This part joins the two halves of a small walking robot, which weighs about 3.8 N loaded and often stands on three feet. Measure from the motors' common axis, midway between the halves: x to the tail, y to the right, z up. Two motor cases fill x = −10 to 30 and z = ±10, from 1.35 mm either side of the middle outward, and the inner faces of their ears lie at y = ±28.05. Each ear pair takes four M3 screws at x = −14 and 34, z = ±5, whose tips reach in to y = ±18.05 and carry 7 mm washers and lock nuts, held by an open spanner from nose or tail. The left motor's lead grommet, 4.6 mm high, stands 2 mm out of the case front at y = −5. Each motor is lowered in from above and slid inward to its seat. Ten are made a year.

I fold one piece from 1.5 mm 5052-H32, laser-cut and bent four times. That alloy takes the 1.5 mm inside radius, and there is no tooling to pay for.

A floor passes under both cases with its top at z = −13, 3 mm below them. Four tabs, 7 mm wide, rise from it to back the ears, so all eight screws tie the halves together. The tabs leave 41 mm between them for a 40 mm case, and their rounded top corners lead it in. The lower washers end 3 mm above the bends, so they seat on flat metal.

A front wall stands 0.4 mm ahead of the left case. It has a 6 mm slot, without which it would block the grommet. The wall stops at y = −12, 6 mm short of the screw tips, so washers and nuts can be started; only a 2 mm rail carries on along the top. The wall folds back into a tongue between the cases, with 0.6 mm each side for scatter in the folds.

The model, in FreeCAD:

```python
"""Bridge. A floor with four tabs, which take all eight drive screws, and a front wall that folds back between the cases."""

import math
import FreeCAD as App
import Part
from FreeCAD import Vector

SIDES = {"left": -1, "right": 1}
CASE_L = 40
CASE_DOWN = 26.7
AXIS_FROM_END = 10
CASE_MID = CASE_L / 2 - AXIS_FROM_END
EARS_W = 18
EAR_PITCH = (48, 10)
SCREW_HOLE = 3.2  # close clearance: the four drive screws set a side square to the bridge
DRIVE_SCREWS = [(CASE_MID + i * EAR_PITCH[0] / 2, k * EAR_PITCH[1] / 2) for i, k in ((-1, 1), (1, -1), (-1, -1), (1, 1))]  # tightened crosswise
BRIDGE_T = 1.5
BEND_R = 1.5
TONGUE_GAP = 0.6  # to the bottom of each case, which takes up the scatter of the folds
SERVO_Y = BRIDGE_T / 2 + TONGUE_GAP + CASE_DOWN  # outer face of a tab
TAB_Y = SERVO_Y - BRIDGE_T
TAB_XS = sorted({x for x, _ in DRIVE_SCREWS})
TAB_W = 7
TAB_TOP = EARS_W / 2
CORNER_R = 1.5  # leads the case in between the tabs, and the grommet into its slot
FLOOR_Z = -13  # top of the floor, a spanner's room under the lower nuts
FLOOR_HALF = 23.5
FLOOR_WINDOW = (22, 30, 3)  # length, width and corner radius
ARM_W = 10  # from the floor out to a front tab
FOLD_TOP = FLOOR_Z + BEND_R
WALL_GAP = 0.4
WALL_X = -AXIS_FROM_END - WALL_GAP  # inner face of the front wall
WALL_TOP = 10.5
WALL_START = BRIDGE_T / 2 + BEND_R  # from the middle, as are the next two
WALL_FOOT = 12  # it ends 6 short of the screws' tips, so that washers and nuts go on along them
WALL_END = 21  # of the rail along its top, a spanner's room from the upper nut's washer
RAIL_H = 2  # the upper washer and nut pass under it
TONGUE_L = 13
TONGUE_BOTTOM = -9.5
LEAD_SLOT = (6, 4)  # open at its outboard end: its height, and its reach along the tongue


def fold(corner, one, other, along):
    """A right-angled bend of the bridge: corner is its sharp inside corner, the legs run along one and other, the bend along the last."""
    centre = corner + (one + other) * BEND_R
    middle = (one + other) * math.sqrt(0.5)
    outer_r = BEND_R + BRIDGE_T
    section = Part.Wire([
        Part.Arc(centre - one * outer_r, centre - middle * outer_r, centre - other * outer_r).toShape(),
        Part.LineSegment(centre - other * outer_r, centre - other * BEND_R).toShape(),
        Part.Arc(centre - other * BEND_R, centre - middle * BEND_R, centre - one * BEND_R).toShape(),
        Part.LineSegment(centre - one * BEND_R, centre - one * outer_r).toShape(),
    ])
    return Part.Face(section).extrude(along)


def bridge_floor():
    """A frame under both servos, with an arm out to each front tab"""
    nose, front, tail = TAB_XS[0] - TAB_W / 2, WALL_X + BEND_R + BRIDGE_T, TAB_XS[1] + TAB_W / 2
    bottom = FLOOR_Z - BRIDGE_T
    # the corner of the right arm stands out 7.5 ahead of its servo's case
    points = [(front, 0), (tail, 0), (tail, FLOOR_HALF), (nose, FLOOR_HALF), (nose, FLOOR_HALF - BRIDGE_T),
              (nose + TAB_W, FLOOR_HALF - ARM_W), (front, FLOOR_HALF - ARM_W), (front, 0)]
    outline = Part.makePolygon([Vector(x, y, bottom) for x, y in points])
    half = Part.Face(outline).extrude(Vector(0, 0, BRIDGE_T))
    half = half.multiFuse([Part.makeBox(TAB_W, TAB_Y - BEND_R - FLOOR_HALF, BRIDGE_T, Vector(x - TAB_W / 2, FLOOR_HALF, bottom))
                           for x in TAB_XS])
    foot = Part.makeBox(BRIDGE_T, WALL_FOOT - WALL_START, BRIDGE_T, Vector(WALL_X + BEND_R, -WALL_FOOT, bottom))
    floor = half.multiFuse([half.mirror(Vector(0, 0, 0), Vector(0, 1, 0)), foot]).removeSplitter()

    length, width, radius = FLOOR_WINDOW
    window = Part.makeBox(length, width, BRIDGE_T, Vector((front + tail - length) / 2, -width / 2, bottom))
    window = window.makeFillet(radius, [e for e in window.Edges if math.isclose(e.Length, BRIDGE_T, abs_tol=1e-6)])
    return floor.cut(window)


def bridge_tabs(out):
    """The two tabs of one side, each behind an ear of the servo"""
    start = min(out * TAB_Y, out * SERVO_Y)
    tabs = []
    for x in TAB_XS:
        tab = Part.makeBox(TAB_W, BRIDGE_T, TAB_TOP - FOLD_TOP, Vector(x - TAB_W / 2, start, FOLD_TOP))
        tab = tab.makeFillet(CORNER_R, [e for e in tab.Edges
                                        if math.isclose(e.Length, BRIDGE_T, abs_tol=1e-6) and e.CenterOfMass.z > TAB_TOP - 0.01])
        for screw_x, screw_z in DRIVE_SCREWS:
            if screw_x == x:
                tab = tab.cut(Part.makeCylinder(SCREW_HOLE / 2, BRIDGE_T, Vector(x, start, screw_z), Vector(0, 1, 0)))
        tabs.append(tab)
    return tabs


def bridge_wall():
    """The front wall, below and above the slot of the left lead, and the rail along its top."""
    slot = LEAD_SLOT[0] / 2
    outer = WALL_X - BRIDGE_T
    lower = Part.makeBox(BRIDGE_T, WALL_FOOT - WALL_START, -slot - FOLD_TOP, Vector(outer, -WALL_FOOT, FOLD_TOP))
    upper = Part.makeBox(BRIDGE_T, WALL_FOOT - WALL_START, WALL_TOP - slot, Vector(outer, -WALL_FOOT, slot))
    rail = Part.makeBox(BRIDGE_T, WALL_END - WALL_FOOT, RAIL_H, Vector(outer, -WALL_END, WALL_TOP - RAIL_H))
    upper = upper.fuse(rail).removeSplitter()
    return [wall.makeFillet(CORNER_R, [e for e in wall.Edges
                                       if math.isclose(e.Length, BRIDGE_T, abs_tol=1e-6)
                                       and math.isclose(e.CenterOfMass.y, -WALL_FOOT, abs_tol=1e-6)
                                       and abs(e.CenterOfMass.z) < WALL_TOP - RAIL_H / 2])
            for wall in (lower, upper)]


def bridge_tongue():
    """The tongue, which stands free between the cases."""
    tongue = Part.makeBox(TONGUE_L - BEND_R, BRIDGE_T, WALL_TOP - TONGUE_BOTTOM,
                          Vector(WALL_X + BEND_R, -BRIDGE_T / 2, TONGUE_BOTTOM))
    slot = Part.makeBox(LEAD_SLOT[1], BRIDGE_T, LEAD_SLOT[0], Vector(WALL_X, -BRIDGE_T / 2, -LEAD_SLOT[0] / 2))
    return tongue.cut(slot)


TONGUE_FOLDS = ((TONGUE_BOTTOM, -LEAD_SLOT[0] / 2), (LEAD_SLOT[0] / 2, WALL_TOP))  # from and to, in z

pieces = []
for out in SIDES.values():
    for x in TAB_XS:
        pieces.append(fold(Vector(x - TAB_W / 2, out * TAB_Y, FLOOR_Z), Vector(0, -out, 0), Vector(0, 0, 1), Vector(TAB_W, 0, 0)))
    pieces += bridge_tabs(out)
pieces.append(fold(Vector(WALL_X, -WALL_START, FLOOR_Z), Vector(1, 0, 0), Vector(0, 0, 1), Vector(0, WALL_START - WALL_FOOT, 0)))
pieces += bridge_wall()
for low, high in TONGUE_FOLDS:
    pieces.append(fold(Vector(WALL_X, -BRIDGE_T / 2, low), Vector(1, 0, 0), Vector(0, -1, 0), Vector(0, 0, high - low)))
pieces.append(bridge_tongue())

result = bridge_floor().multiFuse(pieces).removeSplitter()
Part.show(result)
```
